An arc lamp must be centred in its reflector while it burns. This part carries the lamp's insulator and is moved by three screws from below. Datum: the top of the fixed base plate, on the lamp's axis.

- Insulator: 32 mm across, M8 stud 9 mm long, seated at 21 mm. The arc is 174 mm above that seat.
- Screws: M5 × 0.5, upright, held axially in the base plate, tips at 23 mm. Their places are free; the base plate will be drilled to suit.
- Springs: one round each screw, 9 mm outside, 19.5 mm free, 6.4 N/mm, in pockets 4 mm deep. They push this part up and must take out all play.
- Adjustment: ±3 mm in x, y and height. One screw for x, another for y, each about 1 mm a turn.
- Carried weight: about 10 N.
- Room: 60 mm each way from the axis.
- Hot air and strong UV. 12 a year.

To separate x from y, the three screws stand at the corners of a right angle, 80 mm apart: (-40, 40), (40, 40) and (-40, -40). Turning an end screw tilts the part about the line through the other two, so sideways the arc moves along one axis. One turn moves it 0.5/80 × about 180 = 1.1 mm. Turning all three changes the height.

The part is a 100 × 100 mm plate with 8 mm corners, inside the room given. At 10 mm thick it takes the whole 9 mm stud, and its underside lies at 11 mm. The springs are then 15 mm long. Raised by 3 mm, with full x and y travel on top, the highest is 15 + 3 + 1.3 = 19.3 mm long. A spring 19.5 mm free would keep about 1 N there against its 5 N share of the weight, 4 N too little, and play would return. So I ask the springs' designer for 21 mm free, with the same width and rate. These push with 6 × 6.4 = 38 N each. Raised by 3 mm they still give 3 × 19.2 = 58 N together, against 10 N of weight, and the highest corner keeps 1.7 × 6.4 = 11 N. At its lowest a spring is 15 - 3 - 1.3 = 10.7 mm long, so it must close to 10.5 mm or less. They stand in the same pockets and press on the plate's flat underside.

I mill it from 6061 aluminium and anodise it black: it stands heat and UV, and reflects little stray light.

The model, in OpenSCAD:

```openscad
// Lamp foot. z = 0 is its underside, 11 mm above the top of the base plate; the lamp's axis is x = y = 0.

$fn = 96;

MOUNT_T = 10;
LAMP_KNOB_SPOTS = [[-40, 40], [40, 40], [-40, -40]];
LAMP_THREAD = 5;
FOOT = 100;
CORNER_R = 8;
eps = 0.01;

module block(width, depth, height, radius) {
    linear_extrude(height)
        offset(r = radius)
            square([width - 2 * radius, depth - 2 * radius], center = true);
}

// A hole up through the foot
module hole(d) {
    translate([0, 0, -eps])
        cylinder(d = d, h = MOUNT_T + 2 * eps);
}

difference() {
    block(FOOT, FOOT, MOUNT_T, CORNER_R);
    hole(8);  // M8
    for (spot = LAMP_KNOB_SPOTS)
        translate(spot)
            hole(LAMP_THREAD);  // M5 x 0.5
}
```
